Wanted: the housing for the steering bearings of a field robot's wheel, 400 a year. Two plates of the corner box hold it. Heights are from the top of the lower plate.

- Lower plate: aluminium, 12 thick, bore 84, six M6 threads on a 100 mm circle.
- Upper plate: aluminium, bore 80, from 57 up. A reducer's spigot fills this bore from 66.
- Two taper bearings 32008, 68 outside, cups 14.5 wide. The cups' backs face each other at 13 and 37, and must stay in line under preload. Cones and spacer between them are up to 47 across.
- Shaft seal, 72 outside, at -15 to -7, open to mud below.

The wheel pushes sideways with up to 1.57 kN, 606 mm below the datum. Other units leave a radius of 59 above the lower plate. Below it, stay above -29.

The side push makes 1.57 kN × 0.60 m = 0.94 kN m about the lower plate. I let both plates carry it. If the screws take none, the upper bore sees 0.94 / 0.065 = 14.5 kN on about 4 mm of full contact, or 45 MPa, which the aluminium bears.

C45 expands like the bearings, so the preload stays. The housing is turned from hollow bar, and both cup seats are ground in line.

- Outside it is 84 mm through the lower plate and 80 mm at the top. It ends at 62, 4 mm short of the reducer's spigot.
- A 116 × 10 mm flange sits on the lower plate. Its 58 mm radius fits the room and covers the heads of six M6 screws.
- Between the cups the bore narrows to 60 mm. That leaves a 4 mm shoulder behind each cup and clears the 47 mm spacer.
- The seal sits in a 72 mm seat at the foot, with 6 mm of wall round it.

CAD program (CadQuery, mm):

```python
"""Bearing housing. The top of the lower plate, the brief's datum, is at z = 17 here."""

import cadquery as cq

PLATE_T, FLOOR_Z, DECK_Z = 12, 5, 74
TAPER_OD = 68
TAPER_T = 19
SEAL_OD, SEAL_W = 72, 8  # shaft seal 50 x 72 x 8
SHOULDER_Z = 11
BEARING_GAP = 24
LOWER_CUP_Z = SHOULDER_Z + TAPER_T
UPPER_CUP_Z = LOWER_CUP_Z + BEARING_GAP
HOUSING_D, HOUSING_TOP_D, HOUSING_BORE, HOUSING_FOOT, HOUSING_TOP = 84, 80, 60, 1, 79
HOUSING_FLANGE_D, HOUSING_FLANGE_T, HOUSING_BOLT_R = 116, 10, 50
SLIP = 0.04
TAPER_SEAT = 0.03
CLEAR = {3: 3.4, 4: 4.5, 5: 5.5, 6: 6.6, 8: 9}

HOUSING_SEAT = FLOOR_Z + PLATE_T
SEAL_Z = SHOULDER_Z - 1 - SEAL_W
HOUSING_OUTSIDE = [((HOUSING_D - SLIP) / 2 - 1, HOUSING_FOOT), ((HOUSING_D - SLIP) / 2, HOUSING_FOOT + 1), ((HOUSING_D - SLIP) / 2, HOUSING_SEAT),
                   (HOUSING_FLANGE_D / 2, HOUSING_SEAT), (HOUSING_FLANGE_D / 2, HOUSING_SEAT + HOUSING_FLANGE_T), (HOUSING_D / 2, HOUSING_SEAT + HOUSING_FLANGE_T),
                   (HOUSING_D / 2, DECK_Z - 1), ((HOUSING_TOP_D - SLIP) / 2, DECK_Z - 1), ((HOUSING_TOP_D - SLIP) / 2, HOUSING_TOP - 1), ((HOUSING_TOP_D - SLIP) / 2 - 1, HOUSING_TOP)]
HOUSING_INSIDE = [(SEAL_OD / 2 + 0.5, HOUSING_FOOT), (SEAL_OD / 2, HOUSING_FOOT + 1), (SEAL_OD / 2, SEAL_Z + SEAL_W), (TAPER_OD / 2 + 0.5, SEAL_Z + SEAL_W),
                  ((TAPER_OD - TAPER_SEAT) / 2, SEAL_Z + SEAL_W + 1), ((TAPER_OD - TAPER_SEAT) / 2, LOWER_CUP_Z), (HOUSING_BORE / 2, LOWER_CUP_Z), (HOUSING_BORE / 2, UPPER_CUP_Z),
                  ((TAPER_OD - TAPER_SEAT) / 2, UPPER_CUP_Z), ((TAPER_OD - TAPER_SEAT) / 2, HOUSING_TOP - 1), (TAPER_OD / 2 + 1, HOUSING_TOP)]

housing_holes = (
    cq.Workplane("XY", origin=(0, 0, HOUSING_SEAT))
    .polarArray(HOUSING_BOLT_R, 0, 360, 6)
    .circle(CLEAR[6] / 2)
    .extrude(HOUSING_FLANGE_T)
)

housing = (
    cq.Workplane("XZ")
    .polyline(HOUSING_OUTSIDE + HOUSING_INSIDE[::-1])
    .close()
    .revolve(360, (0, 0, 0), (0, 1, 0))
    .cut(housing_holes)
)

result = housing
```
